- Job: tie the upper ends of two slide rods that carry an instrument's outlet head, so that they stay parallel as the user moves the head by hand.
- Datum: midpoint between the rods, on their end faces.
- Rods: 4 mm across, at ±9 mm, each with an M2 thread 5 mm deep; the screws are M2 × 6.
- A light coil spring, 5 mm outside, sits round one rod and pushes up against this part with under 2 N.
- Users pull the head up by it, with wet gloves.
- Buffer and alcohol get on it.
- Yearly need: 1,000.

Two screws and a spring seat need no more than a flat strip. It is laser-cut from 1.9 mm stainless 304 and needs neither bending nor coating.

The width is 7 mm, which covers the 5 mm spring with a millimetre to spare on each side. The strip is 27 mm long with fully round ends, as people grip it with gloves on. That rounds it only in plan: as the laser leaves them, its upper and lower edges are sharp and can cut a glove or a finger. So the strips are tumbled until all outer edges are rounded by at least 0.2 mm, and the model has them at that radius. This leaves the spring a flat seat 6.6 mm wide, still 0.8 mm more than it needs on each side.

The two holes are 2.2 mm for M2 screws, 18 mm apart. The 0.2 mm of play lets the rods find their own distance in their guides before the screws are tightened. With 1.9 mm of sheet, a 6 mm screw still has about 4 mm of thread in the rod and doesn't reach the bottom. There is also a 2.5 mm hole in the middle. Nothing runs through it or is fastened to it, so it can be left out; the model below still has it.

The part in build123d (millimetres):

```python
"""Bridge, drawn at its height in the instrument: the brief's datum lies at (0, 0, 488), and the rods stand apart along y."""

from build123d import *

ROD_HALF_GAP = 9
ROD_TOP = 488
BRIDGE_T = 1.9
BRIDGE_HOLE = 2.5
BRIDGE_EDGE = 0.2       # least radius of the outer edges after tumbling
RODS = [(0, -ROD_HALF_GAP), (0, ROD_HALF_GAP)]
CUT = Mode.SUBTRACT


def level(z):
    return Plane.XY.offset(z)


with BuildPart() as bridge:
    with BuildSketch(level(ROD_TOP)):
        SlotOverall(2 * ROD_HALF_GAP + 9, 7, rotation=90)
        with Locations(*RODS):
            Circle(1.1, mode=CUT)
        Circle(BRIDGE_HOLE / 2, mode=CUT)
    extrude(amount=BRIDGE_T)
    fillet([e for face in bridge.faces().filter_by(Plane.XY) for e in face.outer_wire().edges()], BRIDGE_EDGE)      # fingers pull here

result = bridge.part
```
